Cables follow a machine's table slide over 170 mm of travel in a drag chain, and an arm at the slide's left edge must carry the chain's moving end and hold the cables where they leave it. The slide is 12 mm thick and has two M3 threads in that edge, 7 mm before and behind its middle and 4.5 mm above its underside; the chain's end bracket is 24 mm wide, lies 10 mm above the slide's underside with its centre line 15 mm out from the edge, and has two M3 countersunk holes 8 mm apart across, level with the slide's middle. The chain's lower run passes 29 mm below the slide's underside, electrical units stand 37 mm out from the edge, and the empty chain weighs only 50 g; 30 arms are needed a year.

The load is slight, and what counts is the height: the chain keeps its bend only if its upper end lies at the right level. A solid block of 6061-T6, 44 × 24 × 10 mm, gives that level directly. Its underside is flush with the slide's and its top is the chain's seat. It is milled from bar.

Two 3.4 mm holes run through the full 24 mm width, so long M3 screws pull the block flat against the slide's edge. Their heads end well short of the electrical units.

The chain's two M3 threads go down between those screws, with almost 4 mm of metal left on each side. The block reaches 32 mm to the rear, where a third M3 thread, 24 mm behind the chain's screws, takes a cable tie mount. The tie holds the cables there, so the moving chain does not tug at their plugs.

The part in CadQuery (millimetres):

```python
"""Y chain arm. x = 0 and y = 0 are the slide's middle, with +y to the front; the slide's left edge lies at x = -102 and its underside at z = 132."""

import cadquery as cq

CLEAR = {2.5: 2.9, 3: 3.4, 4: 4.5, 5: 5.5, 6: 6.6, 8: 9}
PAD_Z = 86
AXIS_H = 22
NUT_H = 24
Y_GAUGE = 84
CARRIAGE_Z = PAD_Z + AXIS_H + NUT_H
CARRIAGE_HALF = Y_GAUGE + 18
Y_LINK = (24, 17, 28)  # drag chain: width, height and bend radius
CHAIN_SIDE = 4
Y_ARM_TOP = PAD_Z + 2 * Y_LINK[2]

Y_CHAIN_X = -CARRIAGE_HALF - 15
CHAIN_HOLE_PITCH = Y_LINK[0] - 4 * CHAIN_SIDE
Y_ARM_CHAIN_HOLES = [(-CHAIN_HOLE_PITCH / 2, 0), (CHAIN_HOLE_PITCH / 2, 0)]  # in the bracket of the moving end, which lies on its arm
Y_ARM_HOLES = [(-7, 0), (7, 0)]
MOUNTS = [(0, -24)]

arm = (
    cq.Workplane("XY", origin=(-CARRIAGE_HALF - Y_LINK[0], -32, CARRIAGE_Z))
    .box(Y_LINK[0], 12 + 32, Y_ARM_TOP - CARRIAGE_Z, centered=False)
    .faces(">Z")
    .workplane(origin=(Y_CHAIN_X, 0, Y_ARM_TOP))
    .pushPoints(MOUNTS + Y_ARM_CHAIN_HOLES)
    .hole(3)
    .faces(">X")
    .workplane(origin=(-CARRIAGE_HALF, 0, CARRIAGE_Z + 4.5))
    .pushPoints(Y_ARM_HOLES)
    .hole(CLEAR[3])
)

result = arm
```
